We need the beam that crosses the bed chassis under the front of the seat. It fits between two side rails whose inner faces are 1,396 mm apart, and is welded to them. The rails are 60 mm high, and its top and underside should be level with theirs.

Measured from the bed's centre line, five 30 mm square steel posts stand on it at 0, ±433 and ±683 mm. They are welded all round and closed at the top by the seat frame. A pair of actuator lugs is welded underneath, centred 150 mm to one side. The leg lift presses down there with up to 1,500 N in use, and 3,300 N if it jams. Its horizontal push is balanced through the posts and the seat frame. The posts also bring about 600 N of the sleeper's weight, evenly spread.

The chassis is powder coated after welding and lives indoors. 4,000 a year.

Level faces call for a section 60 mm high. I take S355 hollow section, 60 x 30 x 1.5 mm, sawn square to 1,396 mm. The 30 mm width matches the posts, so their side walls stand on its side walls.

The lift acts 548 mm from one rail and 848 from the other. Taking the ends as free to turn, the moment is 1,500 x 548 x 848 / 1,396 = 500 Nm. The seat adds 600 x 1.396 / 8 = 105 Nm. On a section modulus of about 3,940 mm³ that is 154 MPa, of 355. A jammed lift brings it to about 305. The horizontal push depends on how the welded posts share it, so that is to be measured on a first frame.

Each post would be a sealed chamber once welded. A 7 mm hole therefore goes down through both walls under each, and vents post and beam to the outside. The centre hole, nearest the lift, also sees about 154 MPa in use.

CAD program (FreeCAD, mm):

```python
"""Cross member."""

import FreeCAD as App
import Part
from FreeCAD import Vector

BED_W = 1520
RAIL_T = 32
IN_Y = BED_W / 2 - RAIL_T
TUBE = 30
WIDE = 60
THIN_WALL = 1.5
SCREW_HOLE = 7
SEAT_Y = (-433, 0, 433)
EDGE_Y = IN_Y - 1.5 * TUBE
length = 2 * (IN_Y - TUBE)
width = TUBE
height = WIDE
wall = THIN_WALL
vents = (-EDGE_Y, *SEAT_Y, EDGE_Y)


def rounded_bar(w, h, radius):
    """Bar along X, centred on the origin, with its long edges rounded."""
    bar = Part.makeBox(length, w, h, Vector(-length / 2, -w / 2, -h / 2))
    long_edges = [e for e in bar.Edges if e.BoundBox.XLength > length / 2]
    return bar.makeFillet(radius, long_edges)


bore = rounded_bar(width - 2 * wall, height - 2 * wall, wall)
tube = rounded_bar(width, height, 2 * wall).cut(bore)

holes = [
    Part.makeCylinder(SCREW_HOLE / 2, height + 2, Vector(x, 0, -height / 2 - 1))
    for x in vents
]

result = tube.cut(holes)
Part.show(result)
```
